Design the cover for the elevation joint of a Mars rover's arm. It keeps dust off a small gear pair, clamps the bearings and stops the joint.

Heights are from the output shaft's face, z = 0.
- Housing: 77 mm face at z = -10, M4 screws at ±30°, ±90°, 150° and 210° on a 66 mm circle. Two 3 mm dowels at ±60° stand 4 mm proud.
- A bearing clamp ring, 55 mm across and 1.2 mm thick, rests on the bearings' outer rings, 0.03 mm off that face, and must be held down.
- Gear 49 mm across, top at z = -5.5; pinion 13 mm across, 30 mm off axis at 180°.
- Lip seal 39.5 x 2.5 mm, running on a 35 mm collar.
- The arm's root, 46 mm across, turns on z = 0. It has two opposite notches 3.5 mm deep, open outward from radius 16.2 mm and 95° wide, centred at 40° and 220° in mid travel.

Travel is 70°, and the stop must take 90 N m without loading the bearings sideways. Two a year.

Two opposite lugs take the blow as a pure couple, so the bearings feel no side load. Each is 24° wide, which in a 95° notch leaves 35.5° each way, half a degree past the travel. They lie between radii 17.8 and 23 mm and reach 3 mm into the notches. The blow puts 90 / (2 x 0.0204) = 2.2 kN on 15.6 mm², or 140 MPa. Aluminium 6061-T6 bears that, and both lugs are milled in one set-up so that they strike together.

The rest is a dished disc, turned from the bar. Its face stays 0.5 mm below the arm's root. Inside, a 51 mm cavity clears the gear, and a 14 mm pocket clears the pinion. A 55 mm recess, 1.2 mm deep, presses the clamp ring down by the 0.03 mm that it stands off the housing. The seal sits in a 39.5 mm bore under the face. The screw heads sit in counterbores, with 4 mm of metal left beneath them.

CAD program (build123d, mm):

```python
"""Shoulder lid. The dished cover of the elevation joint, with its two stop lugs."""

import math
from build123d import *

SLIP = 0.02
EDGE = 0.3  # lead-in chamfer
CLEAR = {1.6: 1.8, 2: 2.4, 3: 3.4, 4: 4.5, 5: 5.5}
SUNK = {2: 4, 4: 7.5}
DOWEL = 3  # the hardened pins that clock and drive the joints
RING_D, RING_FACE, RING_T, RING_PCD = 77, -10, 4, 66  # the housing's front flange
MOUNT_ANGLES, LID_ANGLES = (-90, -30, 30, 90), (150, 210)
MOUNT_DOWELS, MOUNT_DOWEL_L = (-60, 60), 12  # pressed through the flange, they clock both the lid and the mount
BIG_LOCK_D = 35
CLAMP_RING_D, CLAMP_RING_T = 55, 1.2
MODULE = 0.5
STEP_GEAR = 96
STEP_PINION = 24
POT_AT = MODULE * (STEP_GEAR + STEP_PINION) / 2
LID_FACE, LID_RIM, LID_ROOF, LID_FLAT, LID_CAVITY, LID_SEAT = -0.5, -3.8, -5, 52, 51, -6
BIG_SEAL_D = 39.5
SEAL_W = 2.5
LID_BORE = BIG_LOCK_D + 0.6
BIG_STOPS = (40, 220)
BIG_STOP_SPAN = 24
BIG_STOP_H = 3
HUB_D = 46
UP = (Align.CENTER, Align.CENTER, Align.MIN)
DOWN = (Align.CENTER, Align.CENTER, Align.MAX)


def polar(radius, angle):
    return radius * math.cos(math.radians(angle)), radius * math.sin(math.radians(angle))


def half_section(*corners):
    """Half of a turned section from its corners: (diameter, z), or (diameter, z, chamfer)."""
    points = []
    for before, (d, z, *edge), after in zip(corners[-1:] + corners[:-1], corners, corners[1:] + corners[:1]):
        here = Vector(d / 2, z)
        points += [here + (Vector(p[0] / 2, p[1]) - here).normalized() * edge[0] for p in (before, after)] if edge else [here]
    with BuildSketch(Plane.XZ) as half:
        with BuildLine():
            Polyline(*points, close=True)
        make_face()
    return half.sketch


def sector(inner, outer, middle, span, z):
    with BuildSketch(Plane.XY.offset(z)) as piece:
        with BuildLine():
            arcs = [CenterArc((0, 0), r, middle - span / 2, span) for r in (inner, outer)]
            for t in (0, 1):
                Line(arcs[0] @ t, arcs[1] @ t)
        make_face()
    return piece.sketch


def circle_of(pcd, angles, z=0):
    return [(*polar(pcd / 2, a), z) for a in angles]


def make_azimuth_lid():
    """The dished cover over the step-up gears; it clamps the outer rings and carries the seal."""
    seat, seal = RING_FACE + CLAMP_RING_T, LID_ROOF + SEAL_W
    with BuildPart() as lid:
        revolve(half_section((RING_D, RING_FACE, EDGE), (RING_D, LID_RIM), (LID_FLAT, LID_FACE), (LID_BORE, LID_FACE), (LID_BORE, seal), (BIG_SEAL_D, seal),
                             (BIG_SEAL_D, LID_ROOF, EDGE), (LID_CAVITY, LID_ROOF), (LID_CAVITY, seat), (CLAMP_RING_D, seat), (CLAMP_RING_D, RING_FACE, EDGE)), Axis.Z)
        with Locations((-POT_AT, 0, LID_ROOF)):
            Cylinder(MODULE * (STEP_PINION + 4) / 2, LID_ROOF - RING_FACE, align=DOWN, mode=Mode.SUBTRACT)
        with Locations(circle_of(RING_PCD, MOUNT_ANGLES + LID_ANGLES, LID_SEAT)):
            Hole(CLEAR[4] / 2)
            Cylinder(SUNK[4] / 2, -LID_SEAT, align=UP, mode=Mode.SUBTRACT)
        with Locations(circle_of(RING_PCD, MOUNT_DOWELS, RING_FACE)):
            Hole((DOWEL + SLIP) / 2, (MOUNT_DOWEL_L - RING_T) / 2 + 0.5)
    return lid.part


with BuildPart() as lid:
    add(make_azimuth_lid())
    for middle in BIG_STOPS:
        extrude(sector(LID_BORE / 2, HUB_D / 2, middle, BIG_STOP_SPAN, LID_FACE), BIG_STOP_H - LID_FACE, dir=(0, 0, 1))

result = lid.part
```
